Design the wheel that drives a rubber track on a panel-cleaning robot. The track is a T10 toothed belt, 70 mm wide, with a centre guide 6 mm wide and 4 mm high on its inner side, and it must advance 240 mm a turn. The wheel slides onto a 13.95 mm hexagon shaft, its corners turned to 15.8 mm diameter, against a 24 mm shoulder at its inner face; the hexagon ends 0.5 mm short of the track's outer edge. Peak torque is 14 N m. It works outdoors in water and grit on panels at up to 60 °C, and we need 800 a year.

An advance of 240 mm at 10 mm pitch means 24 teeth. At 800 a year a small mould pays, where cutting teeth and pockets from solid would not. Glass-filled PBT takes up little water, so the teeth and the hexagon keep their size.

A 3 mm web at mid-width joins hub and rim, with twelve ribs on each side. Hub, ribs, rim and teeth taper about 0.6° from the middle towards both faces so that the mould opens. The guide's groove cannot leave along the axis and needs side slides. Behind it the rim is thickened inwards, which leaves 2.4 mm.

Draft over half the width would cost the hexagon 0.37 mm a side, so the hole is cored small and broached to a parallel 14 mm. The shaft's turned corners leave its flats 3.71 mm to each side of their middle. Over about 68 mm of contact, 14 N m presses the flats with 14,000 / (2 × 68 × 3.71²) = 7.5 MPa.

The model, in build123d:

```python
"""Drive wheel."""

import math
from build123d import *

def tan(degrees):
    return math.tan(math.radians(degrees))


TOOTH_PITCH = 10
END_TEETH = 24
CORD = 0.925
TRACK_W = 70
GUIDE_H, GUIDE_W = 4, 6  # K6 centre guide
DRAFT, WHEEL_WEB = tan(0.6), 3


def pitch_radius(teeth, pitch=TOOTH_PITCH):
    return teeth * pitch / 2 / math.pi


DRIVE_HEX = 14


def spun(points):
    with BuildPart() as part:
        with BuildSketch(Plane.XZ):
            Polygon(*points, align=None)
        revolve(axis=Axis.Z)
    return part.part


def turned(outside, bore=()):
    """A round body from its outside and its bore, both as (radius, z) with z rising."""
    ends = ([] if bore and bore[-1][1] == outside[-1][1] else [(0, outside[-1][1])]), ([] if bore else [(0, outside[0][1])])
    return spun([*outside, *ends[0], *bore[::-1], *ends[1]])


def guide_groove(teeth, reach):
    tip = pitch_radius(teeth) - CORD
    root, half = tip - GUIDE_H - 0.6, GUIDE_W / 2 + 0.4
    return spun([(root, 1 - half), (tip, -half), (reach, -half), (reach, half), (tip, half), (root, half - 1)])


def wheel(teeth, ribs, rib_t, outboard, inboard=None):
    """Mid-width at z = 0; a web in the middle carries hub, ribs and toothed rim. Each half of the hub is (radius, bore)."""
    tip, w, web = pitch_radius(teeth) - CORD, TRACK_W / 2, WHEEL_WEB / 2
    rim_r, step_r, step_z, lean = tip - 5, tip - 7, 6, DRAFT * TRACK_W / 2
    (hub_r, bore), (inboard_r, inboard_bore) = outboard, inboard or outboard
    upper, lower = ([(0, w), (r, w), (r + lean, web), (step_r, web), (step_r + 0.1, step_z), (rim_r - lean, step_z), (rim_r, w), (tip - lean, w)] for r in (hub_r, inboard_r))
    with BuildPart() as groove:
        for z, grow in ((-w, lean), (0, 0), (w, lean)):
            with BuildSketch(Plane.XY.offset(z)):
                root, low = tip - 2.6 - grow, 2.05 + 0.7 * grow
                Polygon((root, -low), (root + 4, -low - 4 * tan(25)), (root + 4, low + 4 * tan(25)), (root, low), align=None)
        loft(ruled=True)
    with BuildPart() as rib:
        with BuildSketch(Plane.YZ.offset(hub_r - 0.8)):
            Polygon((rib_t / 2, -w), (rib_t / 2 + lean, 0), (rib_t / 2, w), (-rib_t / 2, w), (-rib_t / 2 - lean, 0), (-rib_t / 2, -w), align=None)
        extrude(amount=rim_r - hub_r + 1.6)
    with BuildPart() as part:
        add(spun([*upper, (tip, 0), *[(r, -z) for r, z in lower[::-1]]]))
        with PolarLocations(0, ribs, start_angle=90 + 180 / teeth):
            add(rib.part)
        add(turned([*[(r, -z) for r, z in inboard_bore[:0:-1]], *bore]), mode=Mode.SUBTRACT)
        with PolarLocations(0, teeth, start_angle=90):
            add(groove.part, mode=Mode.SUBTRACT)
        add(guide_groove(teeth, tip + 1), mode=Mode.SUBTRACT)
    return part.part


def hexagon(flats, z0, z1, mode=Mode.ADD):
    add(prism(flats, z0, z1), mode=mode)


def prism(flats, z0, z1):
    with BuildPart() as part:
        with BuildSketch(Plane.XY.offset(z0)):
            RegularPolygon(flats / 2, 6, major_radius=False)
        extrude(amount=z1 - z0)
    return part.part


broached = True

r, w = DRIVE_HEX / 2, TRACK_W / 2
with BuildPart() as drive:
    add(wheel(END_TEETH, 12, 2.4, (r + 3.5, [(r - 0.5, 0), (r - 0.1, w - 0.8), (r + 0.7, w)])))
    if broached:
        hexagon(DRIVE_HEX, -w, w, Mode.SUBTRACT)

result = drive.part
```
